Water that has left the impeller tries to leak back to the inlet past the impeller's neck. Design the ring that limits this leak.

The neck is stainless steel, 41 mm across, and turns at 2,800 rpm. Round it, the fixed inlet socket has a seat 49.6 mm in bore and 6 mm deep, open to the rear. The seat's floor has a 43.2 mm hole. Measured back from that floor, the neck is straight from 0 to 6.7 mm and then flares into the impeller's front plate.

The neck may run a few tenths of a millimetre off the seat's centre. The pressure behind the ring is up to 0.34 MPa higher than in front. The water is clean and reaches 80 °C.

At assembly the ring is slipped onto the neck, and the socket then slides over it unseen. A fitter must be able to lift it off by hand. Quantity: 20,000 a year.

A fixed ring would need a gap wide enough for all the misalignment, and would leak accordingly. This one floats. Its 41.4 mm bore leaves 0.2 mm round the neck, while its 48 mm outside leaves 0.8 mm in the seat, so it follows the neck sideways.

Nothing has to fasten it. The pressure presses it onto the seat's floor with at most 463 mm² × 0.34 = 158 N, and the impeller's flare stops it from leaving the seat.

PTFE can rub on the stainless neck without seizing. It grows by about 0.4 mm across at 80 °C, which the 1.6 mm of play in the seat takes up.

The ring is 6.5 mm long, just short of the point where the neck flares. A 0.5 mm chamfer on the front outer edge leads it into the socket during the blind assembly.

A plain ring like this is turned from PTFE tube and parted off, with no mould to pay for.

The part in FreeCAD (millimetres):

```python
"""Neck ring. The impeller keeps it in the socket and the pressure seats it; it lifts off once the casing is away."""

import FreeCAD as App
import Part
from FreeCAD import Vector

RING_BORE = 41.4
RING_D = 48
RING_L = 6.5
EDGE = 0.5


def ring(bore, outside, length, z=0):
    base = Vector(0, 0, z)
    return Part.makeCylinder(outside / 2, length, base).cut(Part.makeCylinder(bore / 2, length, base))


neck_ring = ring(RING_BORE, RING_D, RING_L)
outer_edge = [
    e for e in neck_ring.Edges
    if abs(e.CenterOfMass.z) < 0.01 and abs(e.Curve.Radius - RING_D / 2) < 0.01
]
neck_ring = neck_ring.makeChamfer(EDGE, outer_edge)

result = neck_ring
Part.show(result)
```
